Job: give a profile rail a straight, flat bed on a welded beam. The beam is a tube, 80 mm wide and 1,810 long, whose top is as rolled and will pull out of true in welding. This part is welded along the middle of it, and the whole beam can then go on the mill.

From the beam's joint end, the rail's M12 screws stand at 52.5 mm and every 105 mm after that, on the rail's centre line. The rail is 45 mm wide, and its screws reach 14 mm below its foot. It needs something to be pushed against sideways. The last 25 mm of the beam are taken by a buffer's post, which is welded on after the milling.

A block on the rail presses with 30 kN or lifts with 16 kN. Finished height: up to 25 mm. Four to a track, 800 a year.

Since welding bends the beam, the bed has to be cut afterwards. I use S355 flat bar, 60 × 20 mm and 1,785 long, and mill 4 mm off once it is welded down. The cut stops short of one edge and leaves a shoulder 7.5 mm wide and 4 high. The rail is pushed against it, so face and line come from one set-up.

The finished 16 mm takes the 14 mm of screw that reaches below the rail. If a single M12 carried all of the 16 kN lift, its 84 mm² would see 190 MPa.

Seventeen threads at 105 mm fit the length, with 52.5 mm left at each end, so the pitch runs on across the joint to the next beam. They are tapped right through in a jig.

CAD program (CadQuery, mm):

```python
"""Rail seat, drawn about the middle of its underside, with y along the beam. The joint end lies 892.5 from the origin, and may be either end."""

import cadquery as cq

STOCK = 4
MODULE_L = 1810
RAIL_W = 45
RAIL_PITCH = 105
RAIL_HOLES = 34
POST_T = 25
SEAT_W, SEAT_T, SEAT_L = 60, 16, MODULE_L - POST_T


def ledge(z, shoulder, width, length):
    """A face along a welded-on bar, which leaves a datum shoulder on its -x side."""
    return (
        cq.Workplane("XY", origin=(shoulder + width / 2, 0, z))
        .rect(width, length + 2 * STOCK)
        .extrude(STOCK + 1)
    )


def make_rail_seat():
    return (
        cq.Workplane("XY")
        .rect(SEAT_W, SEAT_L)
        .extrude(SEAT_T + STOCK)
        .cut(ledge(SEAT_T, -RAIL_W / 2, SEAT_W, SEAT_L))
        .faces("<Z")
        .workplane(origin=(0, 0, 0))
        .rarray(1, RAIL_PITCH, 1, RAIL_HOLES // 2)
        .hole(12)
    )


result = make_rail_seat()
```
